- Joins the waist roll drive of a full-size humanoid robot to its pelvis block. The whole upper body hangs on it.
- Datum: waist centre; y to the rear, z up.
- Drive: axis along y, shoulder at y = 45, case 90 mm across. It has a 70 mm pilot, six M4 threads on an 80 mm circle, and a 4 mm dowel on that circle, straight below.
- Pelvis block: rear face also at y = 45, from z = −122 to −82. M5 threads at x = ±34, z = −113 and −91; 6 mm dowels at x = ±34, z = −102.
- A rear cover needs two M3 threads, entered from behind, at x = ±16, z = −101.
- A bracket turns behind the plate, from y = 59 on, and over the top of its ring, from 46 mm off the drive's axis. Its 56 mm boss reaches the drive through the plate.
- Loads: 125 N m fore and aft in a stoop; 140 N m peak about the drive's axis.
- Indoor use; 20 a year.

Drive and pelvis block share one plane, so a flat plate joins them without a step. It is a 90 mm ring that runs straight down into a 90 mm wide foot, milled from 7075-T6.

Thickness is the main choice. The bracket turns at y = 59, and 13 mm leaves it 1 mm. Across the drive's two lower screws, about 64 mm of width remain beside recesses and pilot: 125,000 / (64 × 13² / 6) = 69 MPa. That is low for this alloy. The thickness is there for stiffness, since any bending here is multiplied at the head.

The drive's torque goes through the two 6 mm dowels, 68 mm apart: 140 / 0.068 = 2.1 kN each, or 73 MPa in shear. The M5 screws only clamp. All drive and block screws are counterbored from behind, so that their heads clear the bracket. The 70 mm pilot is bored from the seat side, where the drive must sit true.

The model, in build123d:

```python
"""Waist plate, drawn in the whole robot's coordinates: the brief's datum, the waist centre, lies at (0, -10, 1085)."""

import math
from collections import namedtuple
from build123d import *

HIP = (123, -10, 930)  # where the three hip axes meet
WAIST = (0, -10, 1085)  # where waist roll and yaw meet
Size = namedtuple("Size", "name d length ring pilot case_circle case_m out_d out_circle out_m count spigot bore disc_d disc dowel groove")
LARGE = Size("Large", 90, 57, 7, 70, 80, 4, 54, 40, 5, 6, 16, 10, 62, 8, 4, 9)
WAIST_ROLL_SEAT = 45
WAIST_EXTRA = 6  # the waist's plate and bracket carry the whole torso as it stoops, and are so much thicker than others
Fixing = namedtuple("Fixing", "mid ties anchors")
PELVIS_FIX = Fixing(-8, [(-52, 1010), (52, 1010), (0, 879.5)], [(-16, 984, 48), (16, 984, 48)])
M3_CLEAR = 3.4


def cut(*tools):
    add(list(tools), mode=Mode.SUBTRACT)


WAYS = {"+x": Vector(1, 0, 0), "-x": Vector(-1, 0, 0), "+y": Vector(0, 1, 0), "-y": Vector(0, -1, 0), "+z": Vector(0, 0, 1), "-z": Vector(0, 0, -1)}


def facing(way, x, y, z, across=None):
    """A place whose z points that way, and whose x points across."""
    return Location(Plane((x, y, z), WAYS[across or ("+z" if "z" not in way else "+x")], WAYS[way]))


PITCH = {2: 0.4, 2.5: 0.45, 3: 0.5, 4: 0.7, 5: 0.8, 8: 1.25}
CLEAR = {2: 2.4, 2.5: 2.9, 3: M3_CLEAR, 4: 4.5, 5: 5.5}
SINK_D = {2: 4.2, 2.5: 5, 3: 6, 4: 7.5, 5: 9}
LEAD_IN, PRESS = 0.3, 0.02
Hole = namedtuple("Hole", "mouth kind d depth blind", defaults=(False,))


def tap_drill(hole):
    """Diameter and full depth of the drill that comes before a tap."""
    return round(hole.d - PITCH[hole.d], 2), hole.depth + (2.5 * PITCH[hole.d] if hole.blind else 0)


def drilled(holes):
    tools = []
    for hole in holes:
        d, depth = tap_drill(hole) if hole.kind == "tap" else (hole.d, hole.depth)
        r, lead = hole.d / 2, LEAD_IN * (hole.kind == "bore")
        profile = [(0, 0), (r + lead, 0), (r, -lead), (r, -hole.depth), (d / 2, -hole.depth), (d / 2, -depth), (0, -depth - 0.3 * d * hole.blind)]
        tools.append(hole.mouth * turned(list(dict.fromkeys(profile))))
    cut(*tools)


def turned(profile):
    """A profile of (radius, z), turned about z."""
    return Solid.revolve(Face(Wire.make_polygon([(r, 0, z) for r, z in profile])), 360, Axis.Z)


def bolt_circle(d, count, z=0):
    """Evenly spaced places that leave x free for the dowel and the cable."""
    return [Rot(0, 0, (k + 0.5) * 360 / count) * Pos(d / 2, 0, z) for k in range(count)]


def screwed(mouth, m, thickness, sunk=True):
    return [Hole(mouth, "drill", CLEAR[m], thickness)] + [Hole(mouth, "sink", SINK_D[m], m)] * sunk


def ring_holes(size, seat, from_seat=True):
    """What a drive's case needs of the ring that it is screwed to; the pilot is bored from the seat where a tool reaches it."""
    dowel = [Hole(seat * Pos(size.case_circle / 2, 0, size.ring), "ream", size.dowel, size.ring)] if size.dowel else []
    return [Hole(seat * (Rot(180, 0, 0) if from_seat else Pos(0, 0, size.ring)), "bore", size.pilot, size.ring), *dowel,
            *[hole for spot in bolt_circle(size.case_circle, size.count, size.ring) for hole in screwed(seat * spot, size.case_m, size.ring)]]


def tapped(way, spots, m=3, depth=8, blind=True):
    return [Hole(facing(way, *spot), "tap", m, depth, blind) for spot in spots]


def dowelled(mouths, d, depth, pressed=False, blind=False):
    """Dowels are pressed into one piece, and slide into the other."""
    return [Hole(mouth, "ream", d - PRESS if pressed else d + PRESS, depth, blind) for mouth in mouths]


def anchor_holes(fixing, origin=(0, 0, 0), depth=7.5, blind=True):
    return tapped("+y", [Vector(x, y, z) - Vector(origin) for x, z, y in fixing.anchors], 3, depth, blind)


WAIST_ROLL_DRIVE = facing("+y", 0, WAIST_ROLL_SEAT, 0, "-z")
PLANES = {"x": (Plane.YZ, 1), "y": (Plane.XZ, -1), "z": (Plane.XY, 1)}


def slab(axis, start, end, face, mode=Mode.ADD):
    """Extrudes a face along an axis from start to end; it is drawn in (y, z) for x, (x, z) for y and (x, y) for z."""
    plane, way = PLANES[axis]
    extrude(plane.offset(way * start) * face, amount=abs(end - start), dir=WAYS[("+" if end > start else "-") + axis], mode=mode)


def tangent(point, centre, radius, hand):
    """Where a line from the point touches the circle."""
    away = Vector(*point) - Vector(*centre)
    turn = math.atan2(away.Y, away.X) + hand * math.acos(radius / away.length)
    return (centre[0] + radius * math.cos(turn), centre[1] + radius * math.sin(turn))


def keyhole(centre, d, *points):
    """A circle that runs out along tangents to a tail, whose corners are listed anticlockwise."""
    start, end = tangent(points[-1], centre, d / 2, 1), tangent(points[0], centre, d / 2, -1)
    with BuildSketch() as sketch:
        with BuildLine():
            Polyline(end, *points, start)
            TangentArc(start, end, tangent=Vector(*start) - Vector(*points[-1]))
        make_face()
    return sketch.sketch


BLOCK_Y = (HIP[1] - LARGE.d / 2, WAIST[1] + WAIST_ROLL_SEAT)
BLOCK_Z = (963, 1003)
WAIST_PLATE_SCREWS = [(s * 34, z) for s in (-1, 1) for z in (972, 994)]
WAIST_PLATE_DOWELS = [(s * 34, 983) for s in (-1, 1)]
WAIST_PLATE = LARGE.ring + WAIST_EXTRA
WAIST_PLATE_HOLES = (ring_holes(LARGE._replace(ring=WAIST_PLATE), Pos(WAIST) * WAIST_ROLL_DRIVE) + anchor_holes(PELVIS_FIX)
                     + [hole for x, z in WAIST_PLATE_SCREWS for hole in screwed(facing("+y", x, BLOCK_Y[1] + WAIST_PLATE, z), 5, WAIST_PLATE)]
                     + dowelled([facing("+y", x, BLOCK_Y[1] + WAIST_PLATE, z) for x, z in WAIST_PLATE_DOWELS], 6, WAIST_PLATE))

half = LARGE.d / 2
with BuildPart() as plate:
    slab("y", BLOCK_Y[1], BLOCK_Y[1] + WAIST_PLATE, keyhole((0, WAIST[2]), LARGE.d, (-half, BLOCK_Z[0]), (half, BLOCK_Z[0])))
    drilled(WAIST_PLATE_HOLES)

result = plate.part
```
